A robot's sliding arm is driven by a toothed belt that is held still on the carriage below it. This part grips the belt from its toothed side.

- Belt: AT10, 50 mm wide, steel cord, teeth 2.5 mm high and 5 mm wide at the tip, flanks leaning 25°. Its two cut ends meet in the middle of the clamp.
- Pull: up to 2,140 N, either way.
- The belt's back lies in a channel 50.5 mm wide and as deep as the back is thick, in a base block below.
- The arm's underside passes 23 mm above the block's top face. The clamp goes up into place through an opening 82 mm wide and 166 mm long, its corners rounded to a radius of 9 mm.
- Once the arm is in, tools reach the clamp only from below, through the base.
- 120 a year.

Each belt end needs enough teeth, so the clamp is 160 mm long with 16 grooves, eight for each end. At 2,140 N a tooth carries 268 N.

The arm blocks access from above, so the clamp itself is the nut. Twelve M6 threads run through it in two rows 62 mm apart, outside the belt, and long screws come up through the base. Its 11 mm thickness, less the grooves that cross them, gives them eight full turns and leaves half the height under the arm free. The width of 76 mm leaves 4 mm of metal outside the threads.

It is sawn from 6061 flat bar, tapped in a jig and grooved on the mill. The grooves are 2.6 mm deep, 0.1 more than the teeth, so the clamp closes on the base and not on the tooth tips. Their flanks lean 30°, which a stock cutter gives and which still clears the belt's 25°.

The model, in CadQuery:

```python
"""Crosswise belt clamp."""

import math
import cadquery as cq


def row(count, pitch, middle=0.0):
    return [middle + pitch * (k - (count - 1) / 2) for k in range(count)]


def both(size):
    return -size / 2, size / 2


BELT_PITCH = 10
BELT_TOOTH_H = 2.5
BELT_TIP = 5
CLAMP_L = 160
CLAMP_T = 11
CLAMP_ROWS = [x for middle in both(CLAMP_L / 2) for x in row(3, 30, middle)]
CLAMP_DEEP, CLAMP_FLANK = BELT_TOOTH_H + 0.1, 30  # the belt's flanks lean 25 degrees, the stock cutter's 30
CLAMP_W, CLAMP_ACROSS, CLAMP_SCREW = 76, 62, 6  # its width, the distance between its two rows of screws, and their thread


def clamp_section():
    """A belt clamp seen from its side; its lands lie on z = 0."""
    mouth, floor, deep, end = BELT_TIP / 2 + CLAMP_DEEP * math.tan(math.radians(CLAMP_FLANK)), BELT_TIP / 2, CLAMP_DEEP, CLAMP_L / 2
    grooves = [corner for x in row(CLAMP_L // BELT_PITCH, BELT_PITCH) for corner in ((x - mouth, 0), (x - floor, deep), (x + floor, deep), (x + mouth, 0))]
    return [(-end, 0), *grooves, (end, 0), (end, CLAMP_T), (-end, CLAMP_T)]


def clamp_holes():
    return [(x, y) for x in CLAMP_ROWS for y in both(CLAMP_ACROSS)]


def make_crosswise_belt_clamp():
    """Tapped for screws from behind the base."""
    return (
        cq.Workplane("XZ")
        .polyline(clamp_section())
        .close()
        .extrude(CLAMP_W / 2, both=True)
        .copyWorkplane(cq.Workplane("XY"))
        .pushPoints(clamp_holes())
        .circle(CLAMP_SCREW / 2)
        .cutBlind(CLAMP_T)
    )


result = make_crosswise_belt_clamp()
```
